A leg exerciser that lies on a mattress needs a rim round its base, from a steel end plate round the drive at the far end and back. Measured from the plate's inner face, both ends are welded on 288 mm apart between centres, where the plate is 30 mm high with round ends. The drive reaches 768 mm out on the centre line, and 760 mm out at 64 mm to one side. At the far end a turned sleeve of 20 mm diameter, which holds the mains switch, passes lengthwise through the rim on the centre line and is welded in. Sheet floors are welded underneath. On a soft bed the base may rest only near its ends, 800 mm apart, with 250 N in the middle. It is wiped with disinfectant daily. We need 2,500 a year.

The rim has to go round the drive and end at two points 288 mm apart, so one tube with a single 180° bend does it without a joint. The bend's radius is half the spacing, 144 mm, between two straight legs of 651 mm. That leaves about 12 mm to the drive on the centre line and 3 mm at its side.

I use 30 × 1.5 mm tube in S235, which matches the plate's round ends and welds easily. In the worst support case each leg takes 250 × 800 / 4 / 2 = 25,000 N mm. Over a section modulus of 912 mm³ that is 27 MPa, so the thin wall is ample. Powder coating after welding protects it from disinfectant.

A 20.1 mm hole goes through both walls at the tip, so the sleeve is held at two places and can be welded square. It is drilled in a jig after bending.

Once the plate and the sleeve are welded on all round, a tube without a vent is closed, and the heated air can blow pinholes through the last weld. So there is a 4 mm hole in the inner side of one leg, 550 mm from the plate, where the drive's cover keeps it dry. It lies at half the tube's height, where the load on the bed hardly bends the wall.

The model, in CadQuery:

```python
"""Frame tube. x runs from the end plate's inner face toward the far end, y from the centre of one tube end to the other's,
so the base's centre line lies at y = 144. NOSE_X is where the bend starts, counted from the plate's outer face with x the other way."""

import cadquery as cq

FRAME_D = 30
FRAME_WALL = 1.5
FRAME_Y = 144
NOSE_X = -657
END_T = 6
SLEEVE_D = 20
VENT_D = 4
VENT_X = 550  # under the drive's cover

FRAME_LEG = -END_T - NOSE_X
FRAME_TIP = FRAME_LEG + FRAME_Y

centre_line = (
    cq.Workplane("XY")
    .lineTo(FRAME_LEG, 0)
    .threePointArc((FRAME_TIP, FRAME_Y), (FRAME_LEG, 2 * FRAME_Y))
    .lineTo(0, 2 * FRAME_Y)
)

sleeve_hole = (
    cq.Workplane("YZ", origin=(FRAME_TIP - FRAME_D / 2 - 6, FRAME_Y, 0))
    .circle((SLEEVE_D + 0.1) / 2)
    .extrude(FRAME_D + 6)
)

# vents the tube for the welds, through its inner side only
vent = cq.Workplane("XZ", origin=(VENT_X, 0, 0)).circle(VENT_D / 2).extrude(-FRAME_D)

tube = (
    cq.Workplane("YZ")
    .circle(FRAME_D / 2)
    .circle(FRAME_D / 2 - FRAME_WALL)
    .sweep(centre_line)
    .cut(sleeve_hole)
    .cut(vent)
)

result = tube
```
